At the idler end of a belt-driven linear axis, a sliding holder sets the belt's tension. A pair of posts guides it and also carries the end-stop buffers. Distances count from the end cap's inner face.

- The cap is cast aluminium. It has a 5.0 mm bore, 5.7 mm deep, with a 0.2 mm chamfer.
- The holder is 31.5 mm long with a 7.0 mm bore. It stands 3 mm from the cap, slides 3 mm each way, and must not come off.
- The buffer is 10 mm in diameter and seats at 39 mm, facing away from the cap. Its barbed stem is 4.5 mm long and needs a 4 mm hole.
- An end impact of about 900 N along each post must reach the cap without loading the holder.
- Indoor use, 0 to 50 °C.
- 6,000 posts a year.

The post has to be a slide bearing and a strut at once, so it is one turned piece in 303 stainless, which cuts freely and does not rust in the sliding fit.

The 6.92 mm shank leaves 0.08 mm of play in the holder's bore. It is 37.5 mm long, which gives the 31.5 mm holder its 3 mm each way. A 10 mm head, 1.5 mm thick, keeps the holder on and backs the whole face of the buffer.

A 5.03 mm spigot, 5.3 mm long, is pressed into the cap up to the shank's shoulder. The shoulder takes the impact: outside the bore's chamfer it has 14.7 mm², so 900 N presses with 61 MPa, which the casting bears. The stem hole is 4 mm wide and 4.8 mm deep, and leaves 1.46 mm of wall in the shank.

The part in CadQuery (millimetres):

```python
"""Guide post. Two of them guide the idler holder, and carry the buffers' force past it into the cap."""

import cadquery as cq

STROKE = 1000
LENGTH = STROKE + 216
CAP_T = 9
HOUSING_L = 68
PROFILE_L = LENGTH - CAP_T - HOUSING_L
PROFILE_END = CAP_T + PROFILE_L
BUFFER_D = 10
BUFFER_L = 10
BUFFER_STEM_D = 4
BUFFER_STEM_L = 4.5
CARRIER_L = 80
SLIDE_X = PROFILE_END - BUFFER_L - CARRIER_L / 2
POST_D, POST_PLAY, POST_HEAD_T, POST_SPIGOT_D, POST_SPIGOT_L, PRESS_FIT = 7, 0.08, 1.5, 5, 5.3, 0.03
POST_L = SLIDE_X - STROKE - CARRIER_L / 2 - BUFFER_L - CAP_T


def guide_post_steps():
    """Diameter, start and end of each step, counted from the cap's back: spigot, shank and head."""
    return [(POST_SPIGOT_D + PRESS_FIT, -POST_SPIGOT_L, 0), (POST_D - POST_PLAY, 0, POST_L - POST_HEAD_T), (BUFFER_D, POST_L - POST_HEAD_T, POST_L)]


post = cq.Workplane("XY")
for d, start, end in guide_post_steps():
    post = post.union(cq.Workplane("XY", origin=(0, 0, start)).circle(d / 2).extrude(end - start))

result = (
    post.faces("<Z").edges().chamfer(0.4)
    .faces(">Z").workplane(origin=(0, 0, POST_L))
    .hole(BUFFER_STEM_D, BUFFER_STEM_L + 0.3)
)
```
